At the back of a vehicle motor, this piece holds the rear bearing, an angle-sensor board and a spring brake, and lets out three phase leads, 1,500 times a year. From its joint with the motor's frame, positive toward the brake, it enters a 100 mm bore by 8 mm and takes four M4 screws on a 112 mm circle; a 47 × 14 mm bearing lies at −11 to 3 mm with a 2 mm spring washer behind; a 68 mm board lies at 9 mm on three M3 screws on a 57 mm circle; and the brake enters a 100 mm recess from 24 to 19 mm, where its counterplate's 70.96 mm pilot goes 1.5 mm deeper, with three M5 and two M4 screws on an 81 mm circle. The 6 mm leads turn outward at 18 mm radius and leave at 10 mm, 19° apart, in 13 mm bushes; the shaft may grow 0.2 mm less than the frame, and the brake holds 7.8 N m.

The shield packs many seats into 36 mm, and its hollow back is awkward to cut from solid. It is gravity-cast in A356, and the seats are turned so that bearing, brake recess and spigot share one axis.

The bearing's seat is 47.01 mm, a sliding fit, and runs on to a shoulder at 5 mm. The spring washer in that 2 mm gap takes up the frame's extra growth, so heat never loads the bearings against each other.

Round the bearing boss the casting is hollow to 10 mm depth, which gives the phase leads room for their 18 mm bend. Short ribs cross the hollow where the brake's screws need thread. The leads leave through three 13 mm radial holes. The boss that stands out from the rim at 41° carries no lead, screw or seat; it should be left out of the casting, which saves about 6 g.

On the brake side the steps get smaller inward: 100 mm for the brake, then 71 mm, which centres the counterplate's pilot and leaves room for the board. Each part goes in from the same end and covers the one before. A 13 mm window lets the board's leads through, and the spigot has an O-ring groove.

The model, in build123d:

```python
"""Rear shield."""

from functools import cache
from math import atan, cos, degrees, radians, sin
from build123d import *

PLAY = 0.04  # spigots and pilots
LEAD_IN = 0.8
ROOT = -0.5  # radius at turned shoulders
PITCH = {3: 0.5, 4: 0.7, 5: 0.8, 6: 1, 8: 1.25, 10: 1.5}
CLEARANCE = {3: 3.4, 4: 4.5, 5: 5.5, 6: 6.6, 10: 11}
RING_GROOVE, RING_DEPTH = 2.65, 1.6  # for O-rings of 2 mm cord
FRAME_S = 32
FRAME_L = 178
REAR_S = FRAME_S + FRAME_L
REAR_D, REAR_L = 126, 24
BRAKE_S = REAR_S + REAR_L
REAR_SCREW_R, REAR_SCREWS, REAR_SCREW_START, REAR_HEAD, REAR_SINK = 56, 4, 60, 7.5, 4.5  # M4, outside the brake's seal
SPIGOT_L = 8
SPIGOT_BORE = 92
STATOR_D = 100
MOTOR_REAR_BEARING = (20, 47, 14, 28.6, 29.2)
REAR_MOTOR_BEARING_S = 199
BOARD_S = 219
BOARD_SCREW_R = 28.5
BOARD_SCREW_ANGLES = (90, 210, 330)
BOARD_POCKET, BOARD_RELIEF, WINDOW_D, WINDOW_R = 71, 49, 13, 37.5  # the board lies under the counterplate, and its leads leave by a window
WAVE_S, WAVE_GAP = REAR_MOTOR_BEARING_S + MOTOR_REAR_BEARING[2], 2
BRAKE_PILOT, BRAKE_RECESS = 100, 5  # in the rear shield
PLATE_SCREW_ANGLES = (90, 270)
PLATE_THREAD = 9
COUNTERPLATE_S = BRAKE_S - BRAKE_RECESS
BRAKE_SCREW_R = 40.5
BRAKE_SCREW_ANGLES = (60, 180, 300)
REAR_BORE, BRAKE_THREAD, BOARD_THREAD = 40, 10.5, 7.5
PHASE_S = 220
PHASE_ANGLES = (19, 0, -19)
BUSH_D = 13
BUSH_DEPTH = 21
OUTLET_ANGLE = 31
BOSS_ANGLE, BOSS_W, BOSS_R, BOSS_L = 41, 28, 69, 14  # on the rear shield


def figure(corners, plane=Plane.XY):
    """A polygon through corners (u, v, edge): an edge above 0 is a chamfer, below 0 a radius."""
    with BuildSketch(plane) as sketch:
        Polygon(*[corner[:2] for corner in corners], align=None)
        for u, v, *edge in corners:
            if edge:
                vertex = sketch.vertices().sort_by_distance((u, v, 0))[0]
                chamfer(vertex, edge[0]) if edge[0] > 0 else fillet(vertex, -edge[0])
    return sketch.sketch


def section(outline):
    """The half section of a round piece, from corners (diameter, z, edge)."""
    return figure([(d / 2, *rest) for d, *rest in outline], Plane.XZ)


def turned(outline):
    with BuildPart() as piece:
        revolve(section(outline), Axis.Z)
    return piece.part


def groove(d, floor, start, width):
    return [(d, start), (floor, start), (floor, start + width), (d, start + width)]


def polar(r, angle):
    return r * cos(radians(angle)), r * sin(radians(angle))


def radial(angle, r, z):
    """A place on a cylinder about Z, looking outward, with x along the cylinder."""
    return Plane((*polar(r, angle), z), x_dir=(0, 0, 1), z_dir=(*polar(1, angle), 0))


def drill_depth(d, depth):
    return depth + 1.6 * PITCH[d]


@cache
def tapped(d, depth):
    """A blind tapped hole down from z = 0, with the tap drill's point."""
    core, deep = d - PITCH[d], drill_depth(d, depth)
    return turned([(0, 0), (0, -deep - 0.3 * core), (core, -deep), (core, -depth), (d, -depth), (d, 0)])


def drilled(d, depth):
    """A blind hole down from z = 0, with the drill's point."""
    return turned([(0, 0), (0, -depth - 0.3 * d), (d, -depth), (d, 0)])


REAR_SCREWS_AT = [polar(REAR_SCREW_R, REAR_SCREW_START + k * 360 / REAR_SCREWS) for k in range(REAR_SCREWS)]
BOARD_SCREWS_AT = [polar(BOARD_SCREW_R, a) for a in BOARD_SCREW_ANGLES]
BRAKE_SCREWS_AT = [polar(BRAKE_SCREW_R, a) for a in BRAKE_SCREW_ANGLES]
PLATE_SCREWS_AT = [polar(BRAKE_SCREW_R, a) for a in PLATE_SCREW_ANGLES]
SPIGOT_SEAT = STATOR_D - PLAY
BOARD_Z, REAR_SHOULDER_Z, RECESS_Z, REAR_BOSS_Z = BOARD_S - REAR_S, WAVE_S + WAVE_GAP - REAR_S, COUNTERPLATE_S - REAR_S, REAR_MOTOR_BEARING_S - 1 - REAR_S
RIB_Z, HOLLOW_Z = 2, 10
REAR_HOLLOW = [(63.6, REAR_BOSS_Z), (64.4, 0, -3), (84, HOLLOW_Z, -2), (SPIGOT_BORE - 1.2, HOLLOW_Z, -2), (SPIGOT_BORE, -SPIGOT_L)]  # as cast, round the phase leads' bend
REAR_SHIELD = [
    (BRAKE_PILOT, REAR_L, LEAD_IN), (BRAKE_PILOT, RECESS_Z, ROOT), (BOARD_POCKET, RECESS_Z, 0.5), (BOARD_POCKET, BOARD_Z, ROOT), (BOARD_RELIEF, BOARD_Z), (BOARD_RELIEF - 2, BOARD_Z - 1),
    (REAR_BORE, BOARD_Z - 1), (REAR_BORE, REAR_SHOULDER_Z), (MOTOR_REAR_BEARING[1] + 0.01, REAR_SHOULDER_Z), (MOTOR_REAR_BEARING[1] + 0.01, REAR_BOSS_Z, LEAD_IN), *REAR_HOLLOW,
    (SPIGOT_SEAT, -SPIGOT_L, LEAD_IN), (SPIGOT_SEAT, 0, ROOT), (REAR_D + 0.6, 0), (REAR_D - 0.6, REAR_L),
]
WINDOW_AT = polar(WINDOW_R, OUTLET_ANGLE)
REAR_GROOVE = groove(STATOR_D, STATOR_D - 2 * RING_DEPTH, -2.5 - RING_GROOVE, RING_GROOVE)


def rear_bosses(start):
    """A plain boss outside, which no lead passes through, and the ribs for the brake's screws inside."""
    with BuildPart() as bosses:
        with BuildSketch(Plane.XY.offset(start)):
            with PolarLocations(BOSS_R - 8, 1, BOSS_ANGLE):
                RectangleRounded(16 - 0.1 * start, BOSS_W - 0.1 * start, 4)
        extrude(amount=BOSS_L - start, taper=degrees(atan(0.05)))
        with BuildSketch(Plane.XY.offset(HOLLOW_Z + 1)):
            for angle in (*BRAKE_SCREW_ANGLES, *PLATE_SCREW_ANGLES):
                with PolarLocations(BRAKE_SCREW_R - 1, 1, angle):
                    Rectangle(16, 12)
        extrude(amount=RIB_Z - HOLLOW_Z - 1, taper=2)
    return bosses.part


with BuildPart() as shield:
    add(rear_bosses(0))
    revolve(section([(0, BOARD_Z), (BOARD_POCKET, BOARD_Z), (BOARD_POCKET, REAR_L), (0, REAR_L)]), Axis.Z, mode=Mode.SUBTRACT)
    revolve(section(REAR_SHIELD), Axis.Z)
    revolve(section(REAR_GROOVE), Axis.Z, mode=Mode.SUBTRACT)
    with Locations(*[(*at, REAR_L) for at in REAR_SCREWS_AT]):
        CounterBoreHole(CLEARANCE[4] / 2, REAR_HEAD / 2, REAR_SINK)
    for places, z, hole in ((BRAKE_SCREWS_AT, RECESS_Z, tapped(5, BRAKE_THREAD)), (PLATE_SCREWS_AT, RECESS_Z, tapped(4, PLATE_THREAD)), (BOARD_SCREWS_AT, BOARD_Z, tapped(3, BOARD_THREAD))):
        with Locations(*[(*at, z) for at in places]):
            add(hole, mode=Mode.SUBTRACT)
    with Locations((*WINDOW_AT, RECESS_Z)):
        Hole(WINDOW_D / 2, RECESS_Z + 1)
    with Locations(*[radial(a, REAR_D / 2 + 1, PHASE_S - REAR_S) for a in PHASE_ANGLES]):
        add(drilled(BUSH_D, BUSH_DEPTH + 1), mode=Mode.SUBTRACT)

result = shield.part
```
